The still centre of our indexing table is a post on the casing floor, with the table's rotor turning round it. Heights are from the floor's seat face.

Below, the floor is 32 mm thick with a 100 mm hole. Eight M10 x 35 screws come up through it on a 135 mm circle, with 19 mm of iron under their heads. Two taper roller bearings, 110 x 150 x 25, have their cone backs at 37.5 and 228.5, facing outwards, each against a 2.5 mm shim. The rotor's bore between them is 110.6 mm.

On top, at 231, sits a plate with a 68 mm pilot 20 mm long and eight M10 screws on 88 mm. It clamps the upper cone.

Leave a clear 50 mm hole for air lines. Oil surrounds the foot and must stay out of that hole; the upper bearing's grease must not run down. The load is 14.7 kN sideways at 233 and 10.8 kN down. Quantity: 300 a year.

I make the post and its foot in one piece from hollow C45 bar, turned, tapped at both ends and ground on spigot and seats in one holding. The bore is 60 mm. At the 109 mm neck above the shoulder the side load gives 14,700 x 198 / 115,500 = 25 MPa, so plain C45 is enough.

The foot is 172 mm across and 30 thick, which holds 20 mm of M10 thread in blind holes that oil cannot pass. An O-ring groove lies outside the screws, and another in the top face under the plate.

A 118 mm shoulder carries the lower shim. It stands 5 mm above the foot, so puller jaws can reach under the cone.

The lower seat is 110.03 mm for a press fit. The middle is relieved to 109 mm, and the top land is 109.99 mm, so the lower cone slides down to its seat. That 50 mm land also leaves only a 0.3 mm gap to the rotor, which holds the grease up.

CAD program (CadQuery, mm):

```python
"""Column."""

from math import radians, tan
import cadquery as cq

SLIP = 0.03
SNUG = 0.01
TIGHT = 0.03
BREAK = 1
LEAD_L = 3
RELIEF, RELIEF_W = 0.5, 2  # wheel relief at ground shoulders
GLAND_DEPTH = 2.3
GLAND_W = 4
TOP_GLAND_DEPTH = 1.5
TOP_GLAND_W = 2.7
TOP_GLAND_D = 104
G14, G12 = 13.16, 20.96  # ISO 228 G1/4 and G1/2
PITCH = {6: 1, 8: 1.25, 10: 1.5, 12: 1.75, 65: 2, 120: 2, G14: 1.337, G12: 1.814}
SCREW_D = 10
SCREWS = 8
M10_DEPTH = 20
UNDER_TAP = 5
UNDER_REAM = 1
BETWEEN = 180 / SCREWS
PAD_Z = 32
OUTPUT_BEARING = (110, 150, 25, 25, 20, 1.5)
BORE_D = 60
PLATE_CIRCLE = 88
COLUMN_TOP = 263
BASE_D = 172
BASE_T = 30
BASE_CIRCLE = 135
BASE_GLAND_D = 158
SHOULDER_AT = 35
SPIGOT_D = 100
SPIGOT_L = PAD_Z - 1
PILOT_D = 68
PILOT_ROOM = 22
SHIM_D = 118
SHIM_T = 2.5
COLUMN_L, LAND = COLUMN_TOP - PAD_Z, SHIM_T + OUTPUT_BEARING[3]
TOP_LAND = 50


def turned(*section):
    """Revolves a half section of (diameter, z) corners about z."""
    half = cq.Workplane("XZ").polyline([(d / 2, z) for d, z in section]).close()
    return half.revolve(360, (0, 0, 0), (0, 1, 0))


def groove(d, depth, start, width):
    """The ring that cuts a groove round the outside diameter d."""
    return cq.Workplane("XY", origin=(0, 0, start)).circle(d / 2 + 1).circle(d / 2 - depth).extrude(width)


def face_groove(mean_d, width, z, depth):
    ring = cq.Workplane("XY", origin=(0, 0, z)).circle((mean_d + width) / 2).circle((mean_d - width) / 2)
    return ring.extrude(depth)


def tap_drill(d):
    return round(d - PITCH[d] + 0.01, 1)


def blind_hole(d, depth, tapped=True):
    """The room of a tapped or reamed hole under z = 0, with its drilled end."""
    core, end = (tap_drill(d), depth + UNDER_TAP) if tapped else (d - 0.2, depth + UNDER_REAM)
    return turned((0, 0), (d, 0), (d, -depth), (core, -depth), (core, -end), (0, -end - core / 2 * tan(radians(20))))


def hole_circle(hole, plane, circle_d):
    """Holes on a pitch circle, each going down from the plane."""
    places = cq.Workplane(plane).polarArray(circle_d / 2, BETWEEN, 360, SCREWS)
    return places.eachpoint(lambda loc: hole.val().moved(loc))


m10, seat = blind_hole(SCREW_D, M10_DEPTH), OUTPUT_BEARING[0]
base_face = cq.Plane(origin=(0, 0, 0), xDir=(1, 0, 0), normal=(0, 0, -1))
top_face = cq.Plane(origin=(0, 0, COLUMN_L), xDir=(1, 0, 0), normal=(0, 0, 1))

column = (
    turned((BORE_D + 2 * BREAK, -SPIGOT_L), (SPIGOT_D - 2 * BREAK, -SPIGOT_L), (SPIGOT_D - SLIP, BREAK - SPIGOT_L), (SPIGOT_D - SLIP, 0),
           (BASE_D - 2 * BREAK, 0), (BASE_D, BREAK), (BASE_D, BASE_T - BREAK), (BASE_D - 2 * BREAK, BASE_T),
           (SHIM_D, BASE_T), (SHIM_D, SHOULDER_AT), (seat + TIGHT, SHOULDER_AT),
           (seat + TIGHT, SHOULDER_AT + LAND), (seat - 2 * RELIEF, SHOULDER_AT + LAND + LEAD_L),
           (seat - 2 * RELIEF, COLUMN_L - TOP_LAND - LEAD_L), (seat - SNUG, COLUMN_L - TOP_LAND), (seat - SNUG, COLUMN_L - BREAK),
           (seat - BREAK, COLUMN_L), (PILOT_D, COLUMN_L), (PILOT_D, COLUMN_L - PILOT_ROOM), (BORE_D, COLUMN_L - PILOT_ROOM),
           (BORE_D, BREAK - SPIGOT_L))
    .cut(groove(seat, RELIEF, SHOULDER_AT, RELIEF_W))
    .cut(face_groove(BASE_GLAND_D, GLAND_W, 0, GLAND_DEPTH))
    .cut(face_groove(TOP_GLAND_D, TOP_GLAND_W, COLUMN_L, -TOP_GLAND_DEPTH))
    .cut(hole_circle(m10, base_face, BASE_CIRCLE))
    .cut(hole_circle(m10, top_face, PLATE_CIRCLE))
)

result = column
```
